- Job: top or bottom member of the side frame of a machine hood, 3,840 mm long. The same piece should serve both places and both sides.
- Datum: one end of the frame.
- Posts, 50 mm square, meet it at 25, 1,280, 2,560 and 3,815 mm.
- Cross frames butt against its inner face, at the top at all these places, at the bottom only at 3,815 mm. Each has an end plate with two M6 threads, 11 mm above and below the middle.
- Sheet panels lie on its outer face and are held by 4.8 mm tapping screws at 150, 1,130, 1,430, 2,410, 2,710 and 3,690 mm. The panels meet at 1,280 and 2,560 mm, with a gap of 2 mm.
- Load: roof and cross members, about 0.8 kN on each side, mostly at the posts.
- The hood travels as flat frames and is put together on site, from outside.
- Indoors, dust and some spatter. 80 a year.

Loads are light and come down at the posts, so flat faces and simple joints decide the section.

- **Section:** S235 tube, 50 x 50 x 2 mm, as wide as the posts, so the frame welds up flush and the panels lie flat.
- **Site joints:** at each post position the inner wall has two 6.6 mm holes and the outer wall two of 12 mm. An M6 head passes the outer wall and clamps the inner one alone, so tightening can't crush the tube. The panels then cover the holes, except at 1,280 and 2,560 mm, where the 2 mm gap between panels runs over them. In a bottom rail the inner holes there and at 25 mm are unused and would let dust into the tube and out at the gaps, so each of these six must be closed with an M6 screw and nut before the frame travels.
- **Panel holes:** six pilots of 3.8 mm, in which tapping screws cut their own thread in the 2 mm wall.
- **One piece for all:** the hole pattern is the same from either end, so the rail fits left and right, top and bottom. A bottom rail leaves some holes unused, which is cheaper than a second part.
- **Process:** sawn to length and drilled in a jig; painted after the frame is welded.

CAD program (CadQuery, mm):

```python
"""Hood side rail."""

import cadquery as cq

CLEAR = {3: 3.4, 4: 4.5, 5: 5.5, 6: 6.6, 8: 9, 10: 11, 16: 17.5, 20: 22}  # ISO 273, medium
HOOD_TUBE = (50, 50, 2)
HOOD_BAY = 1280
HOOD_L = 3 * HOOD_BAY
HOOD_POSTS_Y = (25, HOOD_BAY, 2 * HOOD_BAY, HOOD_L - 25)
PANEL_SCREW = 150
TAPPING_PILOT = 3.8
HOOD_END_SCREWS = (-11, 11)
SIDES = (-1, 1)


def row(pitch, count):
    return [(k - (count - 1) / 2) * pitch for k in range(count)]


def hollow_section(size, length):
    """EN 10219 hollow section along x, about the origin."""
    w, h, wall = size
    outer = cq.Workplane().box(length, w, h).edges("|X").fillet(2 * wall)
    inner = cq.Workplane().box(length, w - 2 * wall, h - 2 * wall).edges("|X").fillet(wall)
    return outer.cut(inner)


TUBE = HOOD_TUBE[0]


def drill(points, side, d, depth):
    """Holes from (x, z) points on the face toward -y or +y."""
    return (
        cq.Workplane("XZ", origin=(0, side * TUBE / 2, 0))
        .pushPoints(points)
        .circle(d / 2)
        .extrude(side * depth)
    )


def panel_screws(bay):
    return [x + s * (bay / 2 - PANEL_SCREW) for x in row(bay, 3) for s in SIDES]


def hood_rail(length, bay, rows):
    """Along x, with the pilot holes for the panels toward +y."""
    pilots = drill([(x, z) for x in panel_screws(bay) for z in rows], 1, TAPPING_PILOT, HOOD_TUBE[2])
    return hollow_section(HOOD_TUBE, length).cut(pilots)


def frame_holes(rail, posts):
    """For the screws of the cross frames; their heads pass the outer wall and clamp the inner one."""
    points = [(y - HOOD_L / 2, z) for y in posts for z in HOOD_END_SCREWS]
    for side, d in zip(SIDES, (CLEAR[6], 12)):
        rail = rail.cut(drill(points, side, d, HOOD_TUBE[2]))
    return rail


rail = hood_rail(HOOD_L, HOOD_BAY, [0])
result = frame_holes(rail, HOOD_POSTS_Y)
```
